- Joins the turning shaft of a camera head to the tilt barrel above it, and sheds water off the shaft's seal.
- Datum: the pan axis and the roof of the fixed base; heights are above that roof.
- A fixed bearing housing, 38 mm across, stands up to 4 mm.
- Shaft flange: 44 mm across, from 9 to 13 mm high, with two M4 × 20 screws from below, 16 mm each side of the axis and square to the tilt axis.
- Barrel: 68 mm across, its axis 50 mm high and its flat seat at 22.5 mm, 40 mm wide and 58 mm long, tapped M4 to 9 mm deep.
- Leads rise on the pan axis and enter the barrel 22.5 mm along the tilt axis.
- The camera's flat underside, 2.7 mm above the tilt axis, tilts by ±45°.
- Up to 3.8 N m about the pan axis and 4 N m about the tilt axis; 2 kg above.
- Disinfectant fog. 50 a year.

What is asked for is a clamped spacer with a skirt and a hidden lead passage. The load is light: 3.8 N m over two screws 32 mm apart is 119 N each, and 4 N m about the tilt axis adds 125 N of pull to one of them. Printed nylon will do, filled and painted, and it gives the blind socket and the slot without set-ups.

The body is 54 × 57 mm and starts 1 mm above the roof. A 44.3 mm socket from below takes the flange and lets the rest hang as a skirt round the standing housing, so drips fall outside the seal.

Between flange and barrel 9.5 mm of nylon is left. The M4 × 20 screws pass 4 mm of flange and this, and have 6.5 mm in the barrel.

A slot 10 mm wide leads the wires from the axis to the barrel's hole. It opens into the shaft's bore, behind the seal, so the faces against flange and barrel are both bedded in flange sealant. The slot also runs 4 mm past the flange's edge, so there the sealant must fill the 0.15 mm gap between flange and socket too. Near the top the sides slope in to about 44 mm. At full tilt the camera then clears them by 6 mm; straight sides would leave 3 mm.

The part in CadQuery (millimetres):

```python
"""Neck. x = y = 0 is the pan axis, and the tilt axis runs along y. z is measured from the floor: the base's roof, the brief's datum, is at BASE_TOP."""

import cadquery as cq

SIDES = (-1, 1)
CLEAR = {2: 2.4, 2.5: 2.9, 3: 3.4, 4: 4.5, 5: 5.5, 6: 6.6, 8: 9}  # clearance holes of metric screws

BASE_TOP = 1148
TILT_Z = 1198
NECK = (54, 57)
NECK_SCREW_X = 16


def centred(length, width, r, z):
    """A rounded rectangle at height z."""
    return cq.Sketch().rect(length, width).vertices().fillet(r).moved(cq.Location(cq.Vector(0, 0, z)))


PAN_UPSTAND = BASE_TOP + 4  # the housing stands up into the neck, so that nothing runs from the roof to its seal
NECK_Z, NECK_SCREWS, NECK_FLANGE = BASE_TOP + 1, [(s * NECK_SCREW_X, 0) for s in SIDES], 44
FLANGE_TOP = PAN_UPSTAND + 9
BARREL_CABLE_Y, BARREL_FLAT = 22.5, 27.5  # the flat seats on the neck

length, width = NECK
body = (
    cq.Workplane("XY")
    .placeSketch(
        centred(length, width, 8, NECK_Z),
        centred(length, width, 8, TILT_Z - 33),
        centred(length - 14, width, 8, TILT_Z - 25),
    )
    .loft(ruled=True)
)

barrel_seat = (
    cq.Workplane("XY", origin=(0, 0, TILT_Z - BARREL_FLAT))
    .box(60, 80, BARREL_FLAT, centered=(True, True, False))
)
flange_recess = (
    cq.Workplane("XY", origin=(0, 0, NECK_Z))
    .circle((NECK_FLANGE + 0.3) / 2)
    .extrude(FLANGE_TOP - NECK_Z)
)
screw_holes = (
    cq.Workplane("XY", origin=(0, 0, NECK_Z))
    .pushPoints(NECK_SCREWS)
    .circle(CLEAR[4] / 2)
    .extrude(TILT_Z - NECK_Z)
)

cable_end = BARREL_CABLE_Y + 3.5
cable_slot = (
    cq.Workplane("XY", origin=(0, (cable_end - 5) / 2, FLANGE_TOP))
    .rect(10, cable_end + 5)
    .extrude(TILT_Z - FLANGE_TOP)
    .edges("|Z")
    .fillet(4)
)

result = body.cut(barrel_seat).cut(flange_recess).cut(screw_holes).cut(cable_slot)
```
